Inside the hollow beam of a drill feed, a small carriage links a hydraulic cylinder to two rope sheaves. Its two bronze cheeks, each 10 mm thick, have their inner faces 49.5 mm either side of the middle, and slide with their outer faces close to the beam's walls. Three equal pins join them, in 24 mm holes. One pin passes the cylinder's eye, 98 mm wide with a 30 mm bore; the other two carry sheaves of the same width on bronze bushes of about 30 mm bore. The cylinder pushes with up to 46 kN. Nothing may stand out beyond the cheeks, and the place can't be reached once the beam is closed. That makes 180 pins a year.

The pin is both an axle and the only thing that holds the cheeks apart, so I give it shoulders. Between them it is 29.9 mm across and 99 mm long, which leaves 1 mm of side play for eye or sheave.

The ends are turned to 24.08 mm and pressed into the cheeks. They stop 1 mm below the outer faces, so they can't score the beam. A screw or circlip would need room that isn't there, and could come loose where nobody sees it.

With 46 kN spread over the eye's 98 mm, and the cheeks' middles 109 mm apart, the moment is 0.69 kNm and the pin bends with 263 MPa. That is why it is 42CrMo4 and not plain steel. At each end 23 kN shears 24 mm, or 51 MPa.

There is no grease way, since no nipple could be reached; the bushes are packed on assembly.

CAD program (CadQuery, mm):

```python
"""Carrier pin."""

import cadquery as cq

PLAY, TIGHT = 0.1, 0.08  # the pin runs this much under the eye's bore; its ends are this much over the cheeks' holes
SMALL_D = 30
CARRIER_W = 98
CARRIER_T = 10


def make_carrier_pin():
    half, d, end = CARRIER_W / 2 + 0.5, SMALL_D - PLAY, SMALL_D - 6 + TIGHT
    tip = half + CARRIER_T - 1
    ends = cq.Workplane("XY").cylinder(2 * tip, end / 2).edges("%CIRCLE").chamfer(1)
    return ends.union(cq.Workplane("XY").cylinder(2 * half, d / 2))


result = make_carrier_pin()
```
